Operators change the adhesive barrel of a dispensing robot many times a shift, by hand. The holder must bring each new one to the same height and grip it. Datum: the barrel's axis and the underside of its flange.

- Barrel: polypropylene, 19 mm outside, with an oval flange of 32 × 23 mm.
- An air adapter grips the flange with two claws, turned on through 90°. Their inner faces are 26 mm apart, and they reach 2.5 mm below the datum.
- Mounting plate: flat, parallel to the axis, 19 mm from it. M4 threads 15 mm below the datum, 28 and 40 mm to one side.
- A separate guide steadies the barrel lower down.
- Air at up to 7 bar stays within barrel and adapter. The holder bears only the filled barrel's weight and the hand that turns the adapter.
- No tools for a change; don't mark or crush the barrel.
- 400 a year.

Height comes from the flange, so the holder ends in a collar on which the flange sits. The adapter's claws swing round just there. A collar of 25 mm passes between them with 0.5 mm each side, and its 8 mm of height keeps the body well below them.

The 19.15 mm bore lets the barrel slide in. A slit through one side and a thumb screw across its two ears close it. To take up 0.15 mm of diameter the slit narrows by π × 0.15 = 0.47 mm, and it has 2.5.

Acetal bends that far easily, is kinder to a polypropylene barrel than metal, and sheds most adhesives. Its threads would wear with daily use, so the thumb screw runs in a metal insert set in one ear. Its knob, 18 mm across and 3 mm off the other ear, would just touch the body's slanted side if both slanted sides were alike. So the one beside the knob stands back 2 mm along the slit, which leaves the knob 1.4 mm to turn in, and 3.9 mm of wall round the barrel. Moving the screw outward would free the knob too, but when the tool turns, the knob passes the robot's column with only 2 mm to spare.

A lug 8 mm thick reaches sideways to the two mounting screws, clear of barrel and adapter. I mill it from solid: 400 a year won't pay for a mould.

The part in FreeCAD (millimetres):

```python
"""Syringe holder. The barrel's flange seats on the collar, which stands between the adapter's claws.

The origin is on the barrel's axis at the needle's tip, with z up: the flange's underside is at z = 122, the mounting plate at x = 19.
"""

import FreeCAD as App
import Part
from FreeCAD import Vector

CLEAR = {3: 3.4, 4: 4.5, 5: 5.5, 6: 6.6, 8: 9}
LEAD_IN = 0.5

CLAMP_X = (-15, 21)
HANGER_T = 8
NEEDLE_AT = (-42, -16, -174)
BARREL_D = 19
HOLDER_Z, HOLDER_T, HOLDER_SCREWS, THUMB_X = 100, 14, (28, 40), -20
LUG_T = 8
HOLDER_SLIT = 2.5
COLLAR_D = 25
INSERT_D = 5
BARREL_Z = (34, 124)
BARREL_FLANGE = 2
HOLDER_BACK = CLAMP_X[0] - HANGER_T - NEEDLE_AT[0]


def drill(shape, place, direction, d, depth):
    return shape.cut(Part.makeCylinder(d / 2, depth, place, direction))


def seat(shape, place, d, depth):
    """A bored seat with its lead-in."""
    shape = drill(shape, place, Vector(0, 0, -1), d, depth)
    return shape.cut(Part.makeCone(d / 2, d / 2 + LEAD_IN, LEAD_IN, place - Vector(0, 0, LEAD_IN)))


def prism(limits, corners):
    """An outline extruded along z between limits. A corner (a, b, radius) has its own rounding."""
    points = [Vector(corner[0], corner[1], limits[0]) for corner in corners]
    height = limits[1] - limits[0]
    solid = Part.Face(Part.makePolygon(points + points[:1])).extrude(Vector(0, 0, height))
    for radius in sorted({corner[2] for corner in corners if len(corner) > 2}):
        middles = [Vector(c[0], c[1], sum(limits) / 2) for c in corners if len(c) > 2 and c[2] == radius]
        edges = [e for e in solid.Edges if any(e.CenterOfMass.distanceToPoint(m) < 1e-3 for m in middles)]
        solid = solid.makeFillet(radius, edges)
    return solid


COLLAR_TOP = BARREL_Z[1] - BARREL_FLANGE

back, wall, levels = HOLDER_BACK, BARREL_D / 2 + 4.5, (HOLDER_Z, HOLDER_Z + HOLDER_T)
lug, ear = HOLDER_SCREWS[1] + 6, THUMB_X - 6
middle = sum(levels) / 2
room = 2  # the slanted side beside the thumb screw's knob stands back this far along x

holder = prism(levels, [(back, -wall, 6), (back, lug), (back - LUG_T, lug), (back - LUG_T, wall, 4.5), (-7, wall, 6), (-wall, 7, 4.5), (ear, 7), (ear, -7), (room - wall, -7, 4.5), (room - 7, -wall, 6)])
collar = Part.makeCylinder(COLLAR_D / 2, COLLAR_TOP - levels[1], Vector(0, 0, levels[1]))
holder = holder.fuse(collar).removeSplitter()
holder = seat(holder, Vector(0, 0, COLLAR_TOP), BARREL_D + 0.15, COLLAR_TOP - HOLDER_Z)
holder = holder.cut(Part.makeBox(-ear, HOLDER_SLIT, COLLAR_TOP - HOLDER_Z, Vector(ear, -HOLDER_SLIT / 2, HOLDER_Z)))
holder = drill(holder, Vector(THUMB_X, -7, middle), Vector(0, 1, 0), CLEAR[4], 7)
holder = drill(holder, Vector(THUMB_X, 7, middle), Vector(0, -1, 0), INSERT_D, 7)
for y in HOLDER_SCREWS:
    holder = drill(holder, Vector(back - LUG_T, y, middle), Vector(1, 0, 0), CLEAR[4], LUG_T)

result = holder
Part.show(result)
```
